Two posts of a catamaran's frame stand 710 mm apart on centres, each 30 mm square. This member ties their tops together. There is one at the forward pair and one at the aft pair, so 40 a year.

Measure from the post tops and the boat's centreline. An M8 thread opens upward in each post's axis. A brace plate lies against the member's forward face, its M6 screws centred 15 mm above the post tops, in pairs 50 mm apart about x = ±70 and ±300 mm. Above, the ribs of the closed canopy come down to 41 mm over the post tops at x = ±370.

The hulls' buoyancy leans the posts inward and squeezes the member with about 250 N. The brace plate takes the bending. Outdoors, in salt spray.

With 250 N along it the beam is hardly stressed. Its shape comes from the plate's eight screws and the low canopy.

A length of 30 × 30 mm slotted 6063 profile answers both. The forward slot lies 15 mm up, exactly on the plate's screw line, so slot nuts take all eight screws without a drilled or tapped hole. The height of 30 mm leaves 11 mm under the ribs at the ends, where a 40 mm bar would almost touch.

I saw it to 740 mm, flush with the posts' outer faces. One 8.5 mm hole stands upright 15 mm from each end, over the posts' threads. The ends need no threads because nothing butts on them. It is drilled in a jig and anodised, and it can be fitted either way round.

The model, in CadQuery:

```python
"""Cross beam, drawn along z from its port end, with x forward and y up as fitted.
The axis lies 15 mm above the post tops; the boat's centreline is at z = 370."""

import math
import cadquery as cq

CLEAR = {3: 3.4, 4: 4.5, 5: 5.5, 6: 6.6, 8: 8.5}


def sin(a):
    return math.sin(math.radians(a))


def cos(a):
    return math.cos(math.radians(a))


BAR = 30
SLOT = 8.2
SLOT_LIP = 12.8
SLOT_FLOOR = 6
CORE = 6.8
RAIL_X = 355
SLOT_SIDE = [(SLOT / 2, BAR / 2), (SLOT / 2, SLOT_LIP), (8.25, SLOT_LIP), (8.25, 10), (4.3, SLOT_FLOOR)]
PROFILE_SIDE = [(BAR / 2, BAR / 2 - 1.5), (BAR / 2 - 1.5, BAR / 2), *SLOT_SIDE, *[(-x, y) for x, y in SLOT_SIDE[::-1]]]
PROFILE = [(round(x * cos(a) - y * sin(a), 2), round(x * sin(a) + y * cos(a), 2)) for a in range(0, 360, 90) for x, y in PROFILE_SIDE]

length = 2 * RAIL_X + BAR
holes = [(0, BAR / 2), (0, 2 * RAIL_X + BAR / 2)]

bar = cq.Workplane("XY").polyline(PROFILE).close().circle(CORE / 2).extrude(length)
bolts = cq.Workplane("XZ").pushPoints(holes).circle(CLEAR[8] / 2).extrude(BAR, both=True)

result = bar.cut(bolts)
```
